At the far end of a linear slide, a block must carry the drive screw's tail bearing and take the end-stop blow, about 420 N outward on average. With y inward from the base's end, x across and z up from its floor, it stands in a channel 31 mm wide and 15 mm deep, with a rail standing 0.7 mm out of each wall, over M4 screws at x ±8.5, y 14.5 and 3 mm dowels at x ±8.5, y 5.5, 5.5 mm high, the one at x -8.5 in a slot along x in the base; the 17 mm bearing lies on z 23 from y 10 to 16 and must be free to shift lengthways, and a soft stop 23 mm across needs a seat 2 mm deep on the same axis, facing inward. Side covers 34 mm apart bring M4 screws at y 6, z 22, a strip clamp M4 screws at x ±7.5, y 5.5 on z 41, and an end cap one M3 screw at x 0, z 33.5; 1,500 a year.

The bearing has to line up with a screw held elsewhere, and nothing here can be adjusted. I therefore mill the block from 6061-T6 bar, and face its foot and ream its two dowel holes in one set-up probed from the bearing seat: the foot sets the bearing's height, the dowels its place across.

It is 20 mm long. The bearing seat runs from y 9 to 18 for a 6 mm bearing, so the bearing can shift 1 mm outward and 2 mm inward as the screw warms. A 14 mm bore goes on through the block for the screw's end. The stop's seat is bored from the same side on the same axis.

The blow acts 23 mm above the floor and tips the block about its outer edge, 14.5 mm from the screws: 420 x 23 / 14.5 = 670 N, or 335 N for each M4. The block is tapped 8.6 mm deep for them, which also covers a peak well above the average.

The foot is 25.6 mm wide, 2 mm clear of the rail on each side. Above, the block widens to 34 mm at the side covers' screws and narrows again to 21 mm at the top. It is anodised with the bearing seat and the dowel holes plugged: they are H7, and the film would narrow them until the bearing might no longer slide.

The model, in build123d:

```python
"""End block. Carries the floating bearing.

Here y runs outward, with the base's end at y = 0, so the block lies from y = -20 to 0; the channel's floor is z = 5.
"""

from math import radians, tan
from build123d import *

AXIS_Z = 28
PITCHES = {2.5: 0.45, 3: 0.5, 4: 0.7, 5: 0.8, 8: 1}
DRILL_POINT = 118
MOUTH = 0.3
DOWEL_D = 3
DOWEL_DEPTH = 6
DOWEL_PILOT = 0.6
FLOOR_Z = 5
WALL_X = 19
WALL_T = 2
SIDE_SCREW_Y = 6
SIDE_SCREW_Z = 27
SIDE_TAP = 7.1
STRIP_Z = 46
CLAMP_L = 11
CLAMP_SCREW_X = 7.5
CLAMP_TAP = 8
TONGUE_BOTTOM = 14.5
TONGUE_FOOT_X = 12.8
TONGUE_TOP_X = 10.5
TONGUE_FLAT = 6
TONGUE_R = 1
FLOATING_BEARING = (6, 17, 6)
SHAFT_BORE = 14
BUMPER_D = 23
BUMPER_SEAT = 2
BLOCK_L, BLOCK_SEAT_DEPTH, BLOCK_FILLET = 20, 11, 10
BLOCK_FIX_X = 8.5
BLOCK_SCREW_Y = 14.5
BLOCK_DOWEL_Y = 5.5
BLOCK_TAP = 8.6
END_CAP_TOP_Z = 38.5
END_CAP_TAP = 6.5


def front(y):
    """A plane across the travel that faces inward."""
    return Plane(origin=(0, y, 0), x_dir=(1, 0, 0), z_dir=(0, -1, 0))


def rear(y):
    """A plane across the travel that faces the far end."""
    return Plane(origin=(0, y, 0), x_dir=(-1, 0, 0), z_dir=(0, 1, 0))


def facing(point, way):
    """A place whose Z points out of the work."""
    return Plane(origin=point, z_dir=way).location


def both_sides(half):
    """A whole outline from its +X half."""
    return [*half, *((-x, z) for x, z in reversed(half))]


def core_d(size):
    return round(size - PITCHES[size], 2)


def core_depth(size, depth):
    return round(depth + 1.5 * PITCHES[size] + 0.1, 1)


def point_length(d):
    return d / 2 / tan(radians(DRILL_POINT / 2))


class SteppedHole(BasePartObject):
    """A hole down from the face through (diameter, depth) steps, with a chamfered mouth and, if pointed, a drill's cone."""

    def __init__(self, *steps, mouth=MOUTH, pointed=False):
        radius = steps[0][0] / 2
        outline, top = [(0, 0), (radius + mouth, 0)] if mouth else [(0, 0)], mouth
        for d, depth in steps:
            outline += [(d / 2, -top), (d / 2, -depth)]
            top = depth
        outline.append((0, -top - pointed * point_length(steps[-1][0])))
        section = Face(Wire.make_polygon([(r, 0, z) for r, z in outline]))
        super().__init__(Solid.revolve(section, 360, Axis.Z), mode=Mode.SUBTRACT)


def tapped_hole(size, depth, mouth=MOUTH):
    return SteppedHole((size, depth), (core_d(size), core_depth(size, depth)), mouth=mouth, pointed=True)


def dowel_hole(mouth=MOUTH, depth=DOWEL_DEPTH):
    """A reamed hole; its pilot drill goes deeper."""
    return SteppedHole((DOWEL_D, depth), (DOWEL_D - 0.2, depth + DOWEL_PILOT), mouth=mouth, pointed=True)


TONGUE_HALF = [(TONGUE_FOOT_X, TONGUE_BOTTOM), (WALL_X - WALL_T, SIDE_SCREW_Z - TONGUE_FLAT / 2),
               (WALL_X - WALL_T, SIDE_SCREW_Z + TONGUE_FLAT / 2), (TONGUE_TOP_X, STRIP_Z)]
BLOCK_SECTION = both_sides([(TONGUE_FOOT_X, FLOOR_Z), *TONGUE_HALF])


def outline(points, radius=0):
    """A sketch of a polygon, with its corners rounded."""
    with BuildSketch() as shape:
        Polygon(*points, align=None)
        if radius:
            fillet(shape.vertices(), radius)
    return shape.sketch


def cover_and_clamp_holes(way):
    """Threads for the side covers and the strip clamp in a block that runs inward from y = 0."""
    sides = [facing((side * (WALL_X - WALL_T), way * SIDE_SCREW_Y, SIDE_SCREW_Z), (side, 0, 0)) for side in (1, -1)]
    tops = [Pos(side * CLAMP_SCREW_X, way * CLAMP_L / 2, STRIP_Z) for side in (1, -1)]
    return sides, tops


sides, tops = cover_and_clamp_holes(-1)
with BuildPart() as block:
    with BuildSketch(front(0)) as section:
        Polygon(*BLOCK_SECTION, align=None)
        corners = section.vertices().group_by(Axis.Y)
        fillet(corners[1], BLOCK_FILLET)
        fillet([v for v in section.vertices() if any(abs(v.Y - z) < 1e-6 for _, z in BLOCK_SECTION)], TONGUE_R)
    extrude(amount=BLOCK_L)
    with Locations(front(-BLOCK_L)), Locations((0, AXIS_Z)):
        SteppedHole((BUMPER_D, BUMPER_SEAT), (SHAFT_BORE, BLOCK_L))
    with Locations(front(BUMPER_SEAT - BLOCK_L)), Locations((0, AXIS_Z)):
        SteppedHole((FLOATING_BEARING[1], BLOCK_SEAT_DEPTH - BUMPER_SEAT))
    with Locations(rear(0)), Locations((0, END_CAP_TOP_Z)):
        tapped_hole(3, END_CAP_TAP)
    with Locations(*sides):
        tapped_hole(4, SIDE_TAP)
    with Locations(*tops):
        tapped_hole(4, CLAMP_TAP)
    for side in (1, -1):
        with Locations(facing((side * BLOCK_FIX_X, -BLOCK_SCREW_Y, FLOOR_Z), (0, 0, -1))):
            tapped_hole(4, BLOCK_TAP)
        with Locations(facing((side * BLOCK_FIX_X, -BLOCK_DOWEL_Y, FLOOR_Z), (0, 0, -1))):
            dowel_hole()

result = block.part
```
